- Holds the potentiometer that reports where a sliding arm stands. A small gear on its shaft runs on the arm's rack.
- Datum: the potentiometer's axis, upright. The rack passes on the +x side and runs along y.
- Potentiometer: M9 bush 7 mm long with a 1.8 mm nut, 22 mm body above, and a locating tab 2.4 × 0.9 mm, 7.8 mm from the axis.
- Two pillars with M3 threads hang from a lid, at x = −15, y = ±9. Their ends define the mounting height.
- Free room from the axis: 23 mm to a wall at −x, 14 mm to a wall at −y, 16 mm to wheel screws at +x, 20 mm to a turning sleeve at +y.
- The gear may push sideways with 5 N, 12 mm below.

Pillars and potentiometer seat meet at one height, so a flat plate does the job without a bend. It is laser-cut from 2 mm aluminium sheet, and every hole comes out of the same cut.

The outline is 28 × 26 mm, from x = −19 to 9. That leaves at least 1 mm to the nearest wall and 2.3 mm of metal outside the screw holes. The bush passes through a 9.3 mm hole. A 3 mm hole at 7.8 mm takes the tab, so the body can't creep round and falsify the reading.

Sheet of 2 mm leaves 5 mm of the bush for its nut. It is also stiff enough: 5 N at 12 mm tilts the plate by about 0.0007 rad, which moves the gear by roughly 0.01 mm. Tumbling removes the burrs, and the plate stays bare.

The model, in FreeCAD:

```python
"""Sensor plate. Hangs from the lid's two pillars and holds the potentiometer that tells where the arm is.

The origin lies on the turning sleeve's axis, in the plate's underside; the potentiometer's axis stands at x = 0, y = SENSOR_Y (-28.27 mm).
"""

import math
import FreeCAD as App
import Part
from FreeCAD import Vector

CLEARANCE = {3: 3.4, 4: 4.5, 5: 5.5, 6: 6.6, 8: 9}  # ISO 273, medium
STEERING_HOLE = 9.3
POT_TAB = 7.8
POT_TAB_HOLE = 3
WEAVE_MODULE = 1
SENSOR_Y = -9 * math.pi * WEAVE_MODULE
SENSOR_PLATE_X = (-19, 9)
SENSOR_PLATE_W = 26
SENSOR_PLATE_T = 2
SENSOR_POSTS = [(-15, SENSOR_Y + y) for y in (-9, 9)]

x0, x1 = SENSOR_PLATE_X
plate = Part.makeBox(x1 - x0, SENSOR_PLATE_W, SENSOR_PLATE_T, Vector(x0, SENSOR_Y - SENSOR_PLATE_W / 2, 0))
corners = [e for e in plate.Edges if e.BoundBox.ZLength > SENSOR_PLATE_T / 2]
plate = plate.makeFillet(2, corners)

for spots, d in ((SENSOR_POSTS, CLEARANCE[3]), ([(0, SENSOR_Y)], STEERING_HOLE), ([(0, SENSOR_Y + POT_TAB)], POT_TAB_HOLE)):
    for x, y in spots:
        plate = plate.cut(Part.makeCylinder(d / 2, SENSOR_PLATE_T + 2, Vector(x, y, -1)))

result = plate
Part.show(result)
```
